- Keeps the rod gland in the front of an air cylinder. Distances run forward from the front face of the cylinder's head.
- Gland: flange 50.8 mm across and 4.75 thick on that face; nose 38.05 mm across, ending at 19.05. The nose locates the cylinder in a machine, so at least 5 mm of it must stay exposed.
- The gland's other end is 41.2 mm across. A gland put in backwards must not go together.
- Air pushes the gland forward with 1.43 kN.
- Four 1/2 in tie rods pass through on a 104.1 mm square. Their nuts, 19.05 mm across flats, press with 19.7 kN each.
- The head is 139.7 mm square, with its mounting face 69.67 below the axis. Nothing may stand below that face.
- Needed: 300 a year.

With four nuts already pressing on the front, a plate across the full square needs no screws of its own. It is milled from 6061-T6 and black anodised.

At 12.7 mm thick it leaves 6.35 mm of the gland's nose exposed and 8 mm of metal in front of the flange. The recess is 51.2 mm across and 4.71 deep, 0.04 less than the flange, so the plate nips the gland before it meets the head. Its 38.1 mm bore passes the nose but not the 41.2 mm end, which rules out a reversed gland.

The tie rod holes are 13.1 mm. Their chamfers are only 0.3 mm, to leave the nuts their seat: 19.7 kN on about 132 mm² is 150 MPa, below the alloy's yield of some 275 MPa. The recess, bore and tie rod holes are cut from the head's side in one set-up, so they agree with each other.

CAD program (FreeCAD, mm):

```python
"""Retainer plate. z runs from its front face back toward the head, whose front face lies at z = plate_t."""

import FreeCAD as App
import Part
from FreeCAD import Vector

inch = 25.4
edge_break, small_break = 0.5, 0.3
square = 5.5 * inch
corner_r = 0.8
axis_height = 69.67  # NFPA MS4, above the mounting face
plate_t = inch / 2
tie_square = 104.1
tie_hole = 33 / 64 * inch
plate_bore = 1.5 * inch
flange_d, flange_t = 2 * inch, 4.75
flange_seat_d, flange_seat_depth = flange_d + 0.4, flange_t - 0.04  # the plate nips the flange


def rim(part, d, z):
    """The round edges of diameter d that lie at height z."""
    return [e for e in part.Edges if isinstance(e.Curve, Part.Circle) and abs(2 * e.Curve.Radius - d) < 0.01 and abs(e.Curve.Center.z - z) < 0.01]


def square_block(thickness):
    """The plate's square block with its tie rod holes; the mounting face is toward -y."""
    block = Part.makeBox(square, square / 2 + axis_height, thickness, Vector(-square / 2, -axis_height, 0))
    block = block.makeFillet(corner_r, [e for e in block.Edges if e.BoundBox.ZLength > thickness / 2])
    block = block.makeChamfer(edge_break, [e for e in block.Edges if abs(e.CenterOfMass.z - thickness / 2) > thickness / 2 - 0.01])
    # The holes' chamfers are small, to leave the nuts their seat
    for x in (-tie_square / 2, tie_square / 2):
        for y in (-tie_square / 2, tie_square / 2):
            block = block.cut(Part.makeCylinder(tie_hole / 2, thickness + 2, Vector(x, y, -1)))
    return block.makeChamfer(small_break, rim(block, tie_hole, 0) + rim(block, tie_hole, thickness))


plate = square_block(plate_t)
plate = plate.cut(Part.makeCylinder(plate_bore / 2, plate_t + 2, Vector(0, 0, -1)))
plate = plate.cut(Part.makeCylinder(flange_seat_d / 2, flange_seat_depth + 1, Vector(0, 0, plate_t - flange_seat_depth)))
plate = plate.makeChamfer(edge_break, rim(plate, plate_bore, 0) + rim(plate, plate_bore, plate_t - flange_seat_depth) + rim(plate, flange_seat_d, plate_t))

result = plate
Part.show(result)
```
